Inside a robot's base, two cable sets wind up and unwind like clock springs as the body turns 170 degrees each way, and this part is the turning core that they are tied to. Heights are from the base's underside. The sets are up to 17 mm thick and lie with their middles at 20.5 and 41 mm. A fixed shelf between them, at 30 to 31.5 mm, has a 120 mm hole round the axis, and the bottom plate's top is at 10 mm. The part hangs on a flat steel strip, 16 mm wide, that comes down 54.4 mm from the axis. From the core both sets must pass inward to a tube on the axis. They slide in grease, and pull only lightly; 1,000 a year.

The cables need a smooth round wall with a way in, so the part is a strip of 1.5 mm steel, laser-cut flat with its slots and then rolled.

Its inner radius is 55 mm, at which both edges of the 16 mm strip touch it and can be welded. Outside it measures 113 mm and turns in the 120 mm hole with 3.5 mm all round.

It stands from 12 to 50 mm. That backs both cable sets over their full thickness and leaves 2 mm above the bottom plate.

The wall covers 260° and leaves 100° open, where the sets turn inward to the tube. Ten degrees from each end, at both cable heights, is a pair of slots of 6 × 2.5 mm, 11 mm apart. Cable ties loop through three of the four pairs, so the pull is taken at the drum and not in the tube.

The model, in build123d:

```python
"""Cable drum."""

from typing import NamedTuple
from build123d import *

class Band(NamedTuple):
    """A rolled strip: its inner radius, its arc in degrees and its height (from, to), and the angles and levels of its cable ties."""
    r: float
    arc: tuple
    height: tuple
    ties: tuple
    levels: tuple


SIDES = (1, -1)
TRAY_SHEET = 1.5
SPIRAL_LEVELS = (20.5, 41)
TIE_SLOT = (6, 2.5)
TIE_BRIDGE = 11
DRUM = Band(55, (55, 315), (12, 50), (65, 305), SPIRAL_LEVELS)


def outline(points, corner=0):
    """A closed polygon, with its corners rounded."""
    sense = sum(a[0] * b[1] - a[1] * b[0] for a, b in zip(points, [*points[1:], points[0]]))
    with BuildSketch() as shape:
        Polygon(*(points if sense > 0 else points[::-1]), align=None)
        if corner:
            fillet(shape.vertices(), corner)
    return shape.sketch


band = DRUM

(start, end), (low, high) = band.arc, band.height
with BuildPart() as strip:
    revolve(Rot(0, 0, start) * (Plane.XZ * outline([(band.r, low), (band.r + TRAY_SHEET, low), (band.r + TRAY_SHEET, high), (band.r, high)])), Axis.Z, end - start)
    with Locations(*[Rot(0, 0, a) * Pos(band.r, 0, z + s * TIE_BRIDGE / 2) for a in band.ties for z in band.levels for s in SIDES]):
        Box(4 * TRAY_SHEET, *TIE_SLOT, mode=Mode.SUBTRACT)

result = strip.part
```
